Under the nose of a 1.2 kg floor robot, a small roller must follow every change of direction, and this part holds the roller and swivels freely in the ABS chassis. On the swivel axis, at heights above the floor, the chassis offers a bore from 22 to 30 mm, 5.25 mm wide at the bottom, 5.1 mm at the top and open there, and below it a round well with its roof at 22 mm and a diameter of 29.5 mm there, widening to 30 mm at the belly, 9 mm up. The roller is 16 mm in diameter and 11 mm wide, on a 2 x 16 mm steel pin; it normally carries 1 N, but the full 12 N if the robot is set down nose first, and it must cross 4 mm strips amid dust and hair.

Swivelling without grease or a bush calls for acetal, which slides well on the chassis' ABS. One moulding forms stem, disc and cheeks.

The roller's axle trails the swivel axis by 5 mm. The roller then reaches 13 mm from that axis and still turns inside the well's radius of nearly 15 mm. At 12 N the offset bends the 5 mm stem, cored for a screw, by 60 N·mm, or about 5 MPa.

Only a 10 mm ring touches the well's roof; the rest of the disc stays 0.8 mm below it, which keeps friction at a small radius. The disc nearly fills the well and keeps hair away from the stem. The stem ends 0.3 mm above its bore, so a screw and washer hold the fork without clamping it.

The cheeks leave about 0.5 mm on each side of the roller's hub, grip its pin in 1.94 mm holes, and end 4.2 mm above the floor, clear of a strip.

The part in FreeCAD (millimetres):

```python
"""Castor fork."""

import math

import FreeCAD as App
import Part
from FreeCAD import Vector

WALL = 2
FINE_DRAFT = 0.6
SMALL, MEDIUM, LARGE = 2.2, 2.6, 2.9  # tapping screws
PILOT = {SMALL: 1.7, MEDIUM: 2.0, LARGE: 2.3}
BELLY = 9
CASTOR_TRAIL = 5
ROLLER_D = 16
ROLLER_WIDTH = 11
ROLLER_PIN = (2, 16)
WELL_D, WELL_Z, STEM_D, STEM_TOP = 30, 22, 5, 30

SLOPE = math.tan(math.radians(FINE_DRAFT))


def oblong(x0, x1, y0, y1, start, end):
    """A block from start down to end, where it is narrower by the draft angle."""
    inset = (start - end) * SLOPE
    # a wedge tapers along y, so it is made lying down and then stood up
    block = Part.makeWedge(
        x0 + inset, end, -y1 + inset, -y1, x0,
        x1 - inset, start, -y0 - inset, -y0, x1,
    )
    block.rotate(Vector(0, 0, 0), Vector(1, 0, 0), 90)
    return block


top, cheek, axle = WELL_Z - 0.8, ROLLER_WIDTH / 2 + 0.4, (-CASTOR_TRAIL, ROLLER_D / 2)

cheeks = [
    oblong(cheek, cheek + 2.1, -10, 10.5, top - 1, 3),
    oblong(-cheek - 2.1, -cheek, -10, 10.5, top - 1, 3),
]
back = oblong(-cheek - 1, cheek + 1, 8.7, 10.4, top - 1, 3)
fork = back.multiFuse(cheeks).removeSplitter()

# side view in (y, z), with the two lower corners rounded
corners = [(-11, top), (-9.5, 4.2), (-1, 4.2), (11, BELLY + 1), (11, top)]
points = [Vector(-WELL_D, y, z) for y, z in corners]
side = Part.Face(Part.makePolygon(points + points[:1])).extrude(Vector(2 * WELL_D, 0, 0))
lower = [e for e in side.Edges if e.Length > 2 * WELL_D - 0.01 and abs(e.CenterOfMass.z - 4.2) < 0.01]
side = side.makeFillet(4, lower)
fork = fork.common(side)

plate = Part.makeCylinder((WELL_D - 2.6) / 2, WALL, Vector(0, 0, top - WALL))
shoulder = Part.makeCylinder(10 / 2, WELL_Z - top, Vector(0, 0, top))
stem_height = STEM_TOP + 0.3 - WELL_Z
stem = Part.makeCone(STEM_D / 2, STEM_D / 2 - stem_height * SLOPE, stem_height, Vector(0, 0, WELL_Z))
fork = fork.multiFuse([plate, shoulder, stem]).removeSplitter()

pilot_radius = (PILOT[MEDIUM] + 0.05) / 2
pilot_depth = STEM_TOP + 0.3 - (top - 0.5)
pilot = Part.makeCone(pilot_radius - pilot_depth * SLOPE, pilot_radius, pilot_depth, Vector(0, 0, top - 0.5))
pin = Part.makeCylinder((ROLLER_PIN[0] - 0.06) / 2, 2 * WELL_D, Vector(-WELL_D, *axle), Vector(1, 0, 0))
fork = fork.cut(pilot).cut(pin)

result = fork.removeSplitter()
Part.show(result)
```
